A 1000 V DC receptacle has a live Ø6 mm pin standing in an open collar, and this part covers the pin's nose so that a 12 mm test finger cannot reach metal; it also leads the pin into the plug's socket. Distances run forward from the pin's Ø5.9 mm front face: a stud of Ø3.5 mm projects 5.8 mm, with a Ø2.5 mm neck from 3.9 to 4.8 mm, and the collar, about Ø13.3 mm inside, ends at 8.5 mm. In mating, the part first spreads gold-plated spring leaves that stand on a Ø5.63 mm circle, then enters a Ø6.1 mm guide bore that begins at 3.15 mm when fully home, where a screw head lies at 7.4 mm; in parting, the leaves drag it toward its free end. The contacts reach 100 °C, any plastic must be UL 94 V-0, and the yearly need is 100,000.

Nylon V-0 insulates the nose and withstands 100 °C. It is unfilled, because glass fibres would scratch the plating of the leaves that slide over it.

The tip is injection moulded over the stud, so nylon fills the neck. To drag the tip off, the leaves would have to shear a ring of π × 3.5 × 0.9 = 9.9 mm².

At its root the tip is Ø5.9 mm, flush with the pin's face, so the leaves meet no step. It narrows by 0.6° a side to about Ø5.75 mm, which is also the mould's draft. A 0.5 mm radius leaves a flat of about Ø4.75 mm on the nose, so the leaves on their Ø5.63 mm circle land on the round and are pushed outward.

The 7 mm length puts 3.85 mm in the guide bore and stops 0.4 mm short of the screw head. It also leaves 1.2 mm of nylon over the stud's end. Round the nose the gap to the collar is (13.3 − 5.75) / 2 = 3.8 mm, too narrow for the test finger.

The part in CadQuery (millimetres):

```python
"""Touch tip. The pin's front face is at z = 0, and forward is -z."""

import math

import cadquery as cq

DRAFT = 0.6
TIP_D = 5.9
TIP_L = 7
STUD_D, STUD_L, STUD_NECK_D, STUD_NECK_L, STUD_NECK_Z = 3.5, 5.8, 2.5, 0.9, -3.9  # the touch tip is moulded over this necked stud


def turned(*outline):
    """A solid about z from (diameter, z) corners."""
    return (
        cq.Workplane("XZ")
        .polyline([(d / 2, z) for d, z in outline])
        .close()
        .revolve(360, (0, 0), (0, 1))
    )


def stud():
    head = STUD_NECK_Z - STUD_NECK_L
    return turned((0, -STUD_L), (STUD_D, -STUD_L), (STUD_D, head), (STUD_NECK_D, head),
                  (STUD_NECK_D, STUD_NECK_Z), (STUD_D, STUD_NECK_Z), (STUD_D, 0), (0, 0))


end_d = TIP_D - 2 * TIP_L * math.tan(math.radians(DRAFT))
tip = (
    turned((0, -TIP_L), (end_d, -TIP_L), (TIP_D, 0), (0, 0))
    .faces("<Z")
    .edges()
    .fillet(0.5)
    .cut(stud())
)

result = tip
```
